- Carries the syringe holder on the lift of a glue robot and sets the needle's height for different work.
- Datum: middle of the four mounting screws x = 0, y = 0 (up positive); mounting face z = 0.
- Behind: two carriage cheeks, x = ±40 to ±53, with M5 threads at (±46.5, ±17.5).
- In front: a holder with three screws, M4, 20 mm apart on the centreline. Its normal place is y = −18.5, −38.5 and −58.5, and it must also go 20 mm higher or lower.
- For low work the whole head must hang 35 or 70 mm lower.
- A fixed cover lies 3 mm behind z = 0, so nothing may stand out at the back.
- Load: 2 kg, 47 mm ahead of the front face.
- 300 a year, in workshops where glue drips.

Height setting here is a matter of holes, so the part is a flat plate of 6061-T6, milled in two set-ups.

Two columns of four M5 counterbores stand 35 mm apart, at y = −17.5 to 87.5. The lower four hold the plate in its normal place, and the spare ones let it drop one or two pitches. On the centreline, five M4 threads from y = 1.5 to −78.5 give the holder its three positions.

The hole rows set the size: 107 wide over the cheeks and 200 long, from y = −98 to 102. At 10 mm thick the counterbores keep the M5 heads below the face with 4.7 mm under them, and the M4 screws get up to 10 mm of thread.

Load hardly matters. The syringe's 20 N acts 57 mm from the mounting face; over the 35 mm pitch that is 33 N, shared by two screws.

The model, in build123d:

```python
"""Z plate."""

from build123d import *

CLEAR = {3: 3.4, 4: 4.5, 5: 5.5, 6: 6.6, 8: 9.0}
COUNTERBORE = {3: (6.2, 3.3), 4: (7.6, 4.3), 5: (9.8, 5.3)}
UP = (0, 0, 1)
HANDS = (-1, 1)
CHEEK = (40, 53)
CHEEK_X = sum(CHEEK) / 2
Z_PLATE_HALF, Z_PLATE_Y, Z_PLATE_T, Z_PLATE_PITCH = 53.5, (-98, 102), 10, 35  # its spare holes set it one or two pitches lower
HOLDER_PITCH, HOLDER_HOLE = 20, -18.5  # the holder can be set one hole higher or lower, to suit needle and work


def seat(point, out):
    """A place on a face, with its z pointing out of the work."""
    return Location(Plane(point, z_dir=out))


def outline(points, plane=Plane.XY):
    """A sketch through corners (x, y) or (x, y, radius)."""
    with BuildSketch() as sketch:
        with BuildLine():
            Polyline([p[:2] for p in points], close=True)
        make_face()
        for x, y, radius in (p for p in points if len(p) == 3):
            fillet(sketch.vertices().sort_by_distance((x, y, 0))[0], radius)
    face = sketch.face()
    return plane * (face if face.normal_at().Z > 0 else -face)


def both_sides(half):
    """The corners of an outline that is symmetric about x = 0."""
    return [*half, *((-x, *rest) for x, *rest in reversed(half))]


def turned(profile):
    """A solid of revolution about z from (diameter, z) corners."""
    with BuildPart() as part:
        revolve(outline([(d / 2, z) for d, z in profile], Plane.XZ), Axis.Z)
    return part.part


def put(solid, points, out=UP, mode=Mode.ADD):
    with Locations([seat(p, out) for p in points]):
        add(solid, mode=mode)


def holes(profile, points, out):
    """Holes of a (diameter, depth) profile, sunk from the points against the direction out."""
    put(turned([(0, 0), *((d, -depth) for d, depth in profile)]), points, out, Mode.SUBTRACT)


def drill(d, depth, points, out=UP):
    holes([(d, 0), (d, depth), (0, depth)], points, out)


def counterbore(d, depth, points, out=UP, sunk=None):
    head, sunk = COUNTERBORE[d][0], sunk or COUNTERBORE[d][1]
    holes([(head, 0), (head, sunk), (CLEAR[d], sunk), (CLEAR[d], depth), (0, depth)], points, out)


HOLDER_SCREWS = [(0, HOLDER_HOLE - k * HOLDER_PITCH) for k in range(3)]

with BuildPart() as plate:
    extrude(outline(both_sides([(Z_PLATE_HALF, y, 2.5) for y in Z_PLATE_Y])), Z_PLATE_T)
    counterbore(5, Z_PLATE_T, [(h * CHEEK_X, (k - 0.5) * Z_PLATE_PITCH, Z_PLATE_T) for h in HANDS for k in range(4)])
    drill(4, Z_PLATE_T, [(0, HOLDER_HOLE - k * HOLDER_PITCH, Z_PLATE_T) for k in range(-1, len(HOLDER_SCREWS) + 1)])

result = plate.part
```
